A robot toy for small children has a round ABS head, and this part is the ear on each side of it. Radii are from the head's upright axis, heights from the table, in mm.

- The head's outer face has a radius of 54.4 at height 66, 53.0 at 80 and 49.6 at 92. The ear lies close against it.
- An arm swings through an opening whose top edge is at height 66. Inside the head nothing may hang more than 2 below that. Outside it, the arm's coupling sweeps under the ear with its top as high as 65.4, so there nothing may hang more than 0.3 below the edge.
- A notch in the head's wall, 9.4 wide, runs from that edge up to 68.3.
- Inside is a post, 4.8 across, cored 1.75, at radius 45.5. Its end faces down at height 68.2.
- Fingers must reach a coupling that, with the arm straight out, starts 75 to the side of the head's axis and 25 behind it (radius 79), so stay within 70.
- A child may lift the 520 g toy by one ear and snatch it: allow 15 N.
- One shape for both sides; 200,000 a year.

The ear has to follow a curved head, leave the arm's opening free and survive being used as a handle. I mould it in ABS, which can be cemented to the ABS head.

The outside is three round steps, of 19, 15.2 and 12 mm radius, that end 64.5 mm from the head's axis. Solid, that would sink badly, so it is a hollow shell with 2.2 mm walls, open toward the head. Its edge is cut to the head's own curve. A flat underside closes it at the top of the arm's opening.

Cement alone is a poor handle. A foot about 9 mm wide therefore passes through the notch and under the post, where a 2.2 mm tapping screw goes up through a 2.5 mm hole. The screw sits inside the head's wall. The shape is symmetrical front to back, so one mould serves both sides.

The part in CadQuery (millimetres):

```python
"""Ear. Its origin lies on the head's upright axis, 72.5 above the table, and the ear points along +X."""

import math
import cadquery as cq

DRAFT = 1  # degrees, on faces that show
RIB_DRAFT = 0.6  # degrees, on ribs, posts and bores
BODY_R = 55
SEAM_Z = 53
DOME_ARCS = [(240, 6.5), (43, 51.5)]  # radius and turn from the seam upward; the crown closes them
SLOT_HIGH = 66
EAR_Z, EAR_ROOT_X, EAR_WALL = 72.5, 44, 2.2
EAR_STEPS = [(58.5, 19, 2.8), (61.6, 15.2, 2.2), (64.5, 12, 2.4)]  # outer face, radius, rounding
EAR_FOOT_W, EAR_SCREW_X = 9, 45.5
SMALL_SCREW = (2.2, 6.5, 1.75, 2.5, 4.8)
EAR_SEAT_Z = SLOT_HIGH + EAR_WALL


def lean(height, angle=RIB_DRAFT):
    """What a drafted face gains over that height."""
    return abs(height) * math.tan(math.radians(angle))


def polar(radius, angle, centre=(0, 0)):
    return centre[0] + radius * math.cos(math.radians(angle)), centre[1] + radius * math.sin(math.radians(angle))


def skin(inset=0):
    """The body above the seam as a solid, inset from its outer face."""
    r, z, angle, arcs = BODY_R, SEAM_Z, DRAFT, []
    for radius, turn in [*DOME_ARCS, (None, None)]:
        cos, sin = math.cos(math.radians(angle)), math.sin(math.radians(angle))
        radius = radius or r / cos
        centre, end = (r - radius * cos, z - radius * sin), angle + turn if turn else 90
        start = angle if arcs else math.degrees(math.asin(radius * sin / (radius - inset)))
        arcs.append([polar(radius - inset, a, centre) for a in (start, (start + end) / 2, end)])
        (r, z), angle = polar(radius, end, centre), end
    profile = cq.Workplane("XZ").moveTo(*arcs[0][0])
    for _, middle, end in arcs:
        profile = profile.threePointArc(middle, end)
    return profile.lineTo(0, SEAM_Z).close().revolve(360, (0, 0, 0), (0, 1, 0))


def ear_body(inset):
    """The stepped ear about its axis, inset from its outer face, with its flat underside."""
    x = EAR_ROOT_X - 8 * bool(inset)
    points = [(x, 0)]
    for face, radius, rounding in EAR_STEPS:
        points += [(x, radius - inset + lean(face - x, 2 * DRAFT)), (face - inset, radius - inset)]
        x = face - inset
    body = cq.Workplane("XZ").polyline(points + [(x, 0)]).close().revolve(360, (0, 0, 0), (1, 0, 0))
    for face, radius, rounding in EAR_STEPS:
        rim = body.edges("%CIRCLE").filter(lambda e: abs(e.radius() - (radius - inset)) < 1e-4)
        body = rim.fillet(max(rounding - inset, 0.4))
    underside = cq.Plane(
        origin=(BODY_R - 0.5, 0, SLOT_HIGH - EAR_Z + inset + lean(BODY_R - EAR_SCREW_X) * (1 if inset else -1)),
        xDir=(0, 1, 0),
        normal=(-lean(1), 0, 1),
    )
    return body.intersect(cq.Workplane(underside).rect(100, 100).extrude(50))


ear = ear_body(0).cut(ear_body(EAR_WALL)).cut(skin(-0.02).translate((0, 0, -EAR_Z)))

# Foot that reaches into the dome and is screwed to it
reach = EAR_FOOT_W / 2
foot_root, foot_tip = BODY_R + 0.5, EAR_SCREW_X - reach
gain = lean(foot_root - foot_tip)
foot = (
    cq.Workplane(cq.Plane(origin=(foot_root, 0, SLOT_HIGH - EAR_Z + EAR_WALL / 2), xDir=(0, 1, 0), normal=(-1, 0, 0)))
    .rect(EAR_FOOT_W - 0.3 + 2 * gain, EAR_WALL - 2 * lean(reach) + 2 * gain)
    .extrude(foot_root - foot_tip, taper=RIB_DRAFT)
)
screw_hole = (
    cq.Workplane("XY", origin=(EAR_SCREW_X, 0, SLOT_HIGH - EAR_Z - 1))
    .circle(SMALL_SCREW[3] / 2)
    .extrude(EAR_SEAT_Z - SLOT_HIGH + 2)
)

result = ear.union(foot).cut(screw_hole)
```
